- Function: spreads a spring's force onto a copper earthing blade. One plate lies on each outer side of a blade pair that grips a fixed tongue. In a 31.5 kA fault (80 kA peak) the two plates should add to the grip.
- Datum: the M8 spring bolt, which passes through both plates. Forward is towards the blade's tip.
- The spring gives 270 N at the bolt.
- The force must reach the blade 25 mm forward, in a hollow across its 40 mm width, through two round-headed 6 mm rivets with heads 10.5 mm across.
- A 6 mm dowel stands out of the blade 65 mm behind the bolt, with a washer under the plate. It is a slotted spring pin (ISO 8752), 6.4 to 6.7 mm across before it is pressed into the blade.
- Another bolt head, 15 mm across its corners, is centred 100 mm behind. The blade's tip is 40 mm forward.
- The assembly swings through 70° in dry indoor air.
- Quantity: 6,000 a year.

The plates have to pull towards each other when fault current flows between them, so they must be magnetic. Mild steel does that, and at 6,000 a year a T-shaped plate is stamped, then zinc-plated.

The rivets sit 25 mm ahead of the bolt and the dowel's washer 65 mm behind. So 270 x 65 / 90 = 195 N reaches the contact. A shorter tail would leave more of the force on the washer.

Thickness follows from bending at the bolt hole, where 23.5 mm of the 32 mm width is left. At 3 mm the stress is 195 x 25 / 35 = 138 MPa. At 2 mm it would be about 310 MPa, and the plate would yield.

The head widens to 42 mm to hold the rivets 26 mm apart, which keeps their heads on the blade. The dowel keeps the plate from turning on its bolt, but the plate must still tilt as the blades spread. The dowel's free end springs open to as much as 6.7 mm, so its hole is 7 mm. A 6.2 mm hole like the rivets' would be up to 0.5 mm too small, and the plate would jam on the dowel. At least 3.5 mm of steel remains beside every hole, the least being behind the dowel's. That is more than the thickness, so punching doesn't tear the edge.

The model, in FreeCAD:

```python
"""Pressure plate."""

import FreeCAD as App
import Part
from FreeCAD import Vector

CLEAR = {8: 8.5, 10: 11, 12: 13, 16: 17.5}  # bolt holes
LOCK_W, LOCK_T, EAR_R, EAR_PITCH, EAR_HOLE, EAR_X = 32, 3, 8, 26, 6.2, 25
EARTH_TAIL_X = 108
DOWEL_X = 115
DOWEL_HOLE = 7  # clears the spring pin's free end, up to 6.7
EARTH_CLAMP_X = 180
SIDES = (-1, 1)


def tee_plate(tail, *holes):
    """Stands on studs that bring the spring's force in over the tongue; in a fault the pair attract each other."""
    plate = Part.makeBox(tail + EAR_X, LOCK_W, LOCK_T, Vector(-tail, -LOCK_W / 2, 0))

    x0, x1, y = EAR_X - EAR_R, EAR_X + EAR_R, EAR_PITCH / 2
    ears = Part.Wire([
        Part.LineSegment(Vector(x1, -y, 0), Vector(x1, y, 0)).toShape(),
        Part.Arc(Vector(x1, y, 0), Vector(EAR_X, y + EAR_R, 0), Vector(x0, y, 0)).toShape(),
        Part.LineSegment(Vector(x0, y, 0), Vector(x0, -y, 0)).toShape(),
        Part.Arc(Vector(x0, -y, 0), Vector(EAR_X, -y - EAR_R, 0), Vector(x1, -y, 0)).toShape(),
    ])
    plate = plate.fuse(Part.Face(ears).extrude(Vector(0, 0, LOCK_T))).removeSplitter()

    # upright edges at the tail's end and where the tail meets the ears
    corners = [e for e in plate.Edges
               if e.BoundBox.ZLength > LOCK_T / 2 and e.CenterOfMass.x < EAR_X - 1]
    plate = plate.makeFillet(LOCK_T / 2, corners)

    cutters = [Part.makeCylinder(CLEAR[8] / 2, LOCK_T)]
    for hx, hy, d in [(EAR_X, s * EAR_PITCH / 2, EAR_HOLE) for s in SIDES] + list(holes):
        cutters.append(Part.makeCylinder(d / 2, LOCK_T, Vector(hx, hy, 0)))
    return plate.cut(cutters)


result = tee_plate(EARTH_CLAMP_X - EARTH_TAIL_X, (DOWEL_X - EARTH_CLAMP_X, 0, DOWEL_HOLE))
Part.show(result)
```
